In our outrunner motor the magnets sit in a steel ring that turns outside the windings. This part joins that ring to the shaft and carries the propeller. Take the propeller's seating face as z = 0, positive towards the propeller.

- Steel ring: 136 mm bore, 140 mm outside, end face at z = -7.
- Shaft: 15.05 mm where it is held, with a 21 mm head that rests on the propeller's seating face. The upper bearing's 20.4 mm inner ring ends at z = -16 and must be clamped from above.
- Windings reach up to z = -15.
- Propeller: four M5 screws on a 32 mm circle. Two M6 nuts and their bolts reach 8 mm below its face, 42 mm from the axis on opposite sides, each midway between two screws.

It passes 30 N m at peak and 495 N of thrust in either direction, at up to 2,700 rpm. Cooling air from the windings has to leave through it. Yearly need: 480.

Concentricity decides the process: spigot and bore are turned in one chucking from 7075, then the vents are milled.

The spigot is 136.08 mm, a press fit in the steel ring, backed by three 2 mm radial pins. The 15 mm bore grips the shaft, and a 20 mm boss reaches down to z = -16 to clamp the bearing's inner ring.

Six vents between 25 and 64 mm radius let the air out. Two of them lie in line with the propeller's nuts, which hang inside. Six spokes, 8 mm wide and 8 mm thick, remain. Each carries 30 N m / 6 / 0.064 m = 78 N at the rim. Over 39 mm that bends it to about 36 MPa. Thrust goes from the centre into the shaft's head or the bearing's inner ring, depending on its direction, so the spokes do not carry it.

A 46 mm pad stands 4 mm proud as the propeller's seat, and gives the M5 threads 12 mm of depth.

The part in build123d (millimetres):

```python
"""Bell cap. The propeller's seating face is at z = 96 here, with z positive towards the propeller."""

import math
from collections import namedtuple
from build123d import *

PITCH = {3: 0.5, 4: 0.7, 5: 0.8, 6: 1.0, 8: 1.25}  # ISO 261 coarse
LOW = (Align.CENTER, Align.CENTER, Align.MIN)
DOWN = (0, 0, -1)
Bore = namedtuple("Bore", "at along d depth kind", defaults=["drill"])


def polar(radius, angle, *z):
    return (radius * math.cos(math.radians(angle)), radius * math.sin(math.radians(angle)), *z)


FACE_ANGLES = [45 * k for k in range(8)]
DIAGONALS = FACE_ANGLES[1::2]
MOTOR_D = 140
FLUX_BORE = 136
BEARING = (15, 32, 9)  # 6002: bore, outside, width
BEARING_Z = (33, 71)
CAP_Z = 84
CAP_SEAT = 89
CAP_TOP = 92
PROP_Z = 96
POST_TOP = BEARING_Z[1] + BEARING[2]
CAP_OUTSIDE = [(20, POST_TOP, 0.3), (20, CAP_Z), (FLUX_BORE + 0.08, CAP_Z, 0.5), (FLUX_BORE + 0.08, CAP_SEAT), (MOTOR_D, CAP_SEAT, 0.3), (MOTOR_D, CAP_TOP, 1.5), (46, CAP_TOP), (46, PROP_Z, 0.5)]
CAP_INSIDE = [(BEARING[0], POST_TOP, 0.4), (BEARING[0], PROP_Z, 0.4)]
VENTS, VENT_RADII, SPOKE_W, PROP_BOLT_R = 6, (25, 64), 8, 16
CAP_HOLES = [Bore(polar(PROP_BOLT_R, a, PROP_Z), DOWN, 5, PROP_Z - CAP_Z, "tap") for a in DIAGONALS]
BELL_PIN, BELL_PIN_ANGLES = (2, 6), (30, 150, 270)  # three pins back up the press fit of the flux ring
FLUX_HOLES, CAP_PIN_HOLES = ([Bore(polar(d / 2, a, (CAP_Z + CAP_SEAT) / 2), polar(-1, a, 0), BELL_PIN[0] + play, depth, kind) for a in BELL_PIN_ANGLES]
                             for d, play, depth, kind in ((MOTOR_D, 0.1, 2.2, "drill"), (FLUX_BORE + 0.1, -0.01, 4.3, "ream")))


def chamfered(outside, inside=None):
    """Corner points (radius, z) round a turned section, up the outside and down the inside."""
    inside = inside or [(0, outside[0][1]), (0, outside[-1][1])]
    rows, points = outside + inside[::-1], []
    for k, (d, z, *edge) in enumerate(rows):
        here = Vector(d / 2, z)
        for other in (rows[k - 1], rows[(k + 1) % len(rows)]) if edge else ():
            points.append(here + (Vector(other[0] / 2, other[1]) - here).normalized() * edge[0])
        points += [] if edge else [here]
    return [(p.X, p.Y) for p in points]


def section(outside, inside=None, cove=None):
    """Half of a turned section; cove is the diameter, z and radius of a filleted corner."""
    with BuildSketch(Plane.XZ) as half:
        Polygon(*chamfered(outside, inside), align=None)
        if cove:
            fillet(half.vertices().sort_by_distance((cove[0] / 2, cove[1], 0))[0], cove[2])
    return half.sketch


def drill(holes):
    for hole in holes:
        with Locations(Plane(hole.at, z_dir=hole.along)):
            Cylinder(hole.d / 2, hole.depth, align=LOW, mode=Mode.SUBTRACT)
            if hole.kind == "blind tap":
                Cylinder((hole.d - PITCH[hole.d]) / 2, hole.depth + 3 * PITCH[hole.d], align=LOW, mode=Mode.SUBTRACT)


with BuildPart() as cap:
    revolve(section(CAP_OUTSIDE, CAP_INSIDE), Axis.Z)
    with BuildSketch(Plane.XY.offset(CAP_Z)) as vents:
        Circle(VENT_RADII[1])
        Circle(VENT_RADII[0], mode=Mode.SUBTRACT)
        with PolarLocations(VENT_RADII[1] / 2, VENTS):
            Rectangle(VENT_RADII[1] + 2, SPOKE_W, mode=Mode.SUBTRACT)
        fillet(vents.vertices(), 5.5)
    extrude(amount=CAP_TOP - CAP_Z, mode=Mode.SUBTRACT)
    drill(CAP_HOLES + CAP_PIN_HOLES)

result = cap.part
```
